Three M8 bolts clamp a laminated yoke between steel plates, and the whole pack is 80 mm thick. If a bolt touches the steel along its length, it can close a shorted turn round the yoke's flux. We need something to keep each bolt clear of the 10.5 mm holes it runs through.

An insulating washer under the head already breaks the circuit at that end; the nut's washer seats on the steel at the other. Neither may lose its grip on the pack. The voltage is only a few volts, but there is vibration at 100 Hz, and the iron is warm for decades. Bolts are fitted after the piece is in its hole. Quantity: 3,000 a year.

Between an 8 mm bolt and a 10.5 mm hole there is 1.25 mm a side. A tube of 10 mm outside diameter with a 0.8 mm wall uses most of it: 0.25 mm of play to the hole, enough for small steps between plates, and 0.2 mm to the bolt.

For a few volts the wall is set by wear and handling, not by insulation. Filament-wound glass, ordered as class H, stands both the heat and the rubbing better than a soft plastic sleeve.

The length is 79 mm, 1 mm less than the pack. A tube as long as the pack could take the bolt's load and leave the plates loose. The short bare end does no harm, since the bolt is centred by the rest. It is a straight cut from stock tube.

The part in build123d (millimetres):

```python
"""Bottom sleeve."""

from build123d import *

STACK = 70
PULL_T = 2
FRAME_Y = STACK / 2 + PULL_T
CLAMP_T = 4
FOOT_T = 3
SLEEVE_D, SLEEVE_WALL, SLEEVE_PLAY = 10, 0.8, 0.5
BOTTOM_SLEEVE_L, TOP_SLEEVE_L = (2 * (FRAME_Y + plate - SLEEVE_PLAY) for plate in (FOOT_T, CLAMP_T))
UP = (Align.CENTER, Align.CENTER, Align.MIN)
diameter = SLEEVE_D
wall = SLEEVE_WALL
length = BOTTOM_SLEEVE_L

with BuildPart() as part:
    Cylinder(diameter / 2, length, align=UP)
    Hole(diameter / 2 - wall)

result = part.part
```
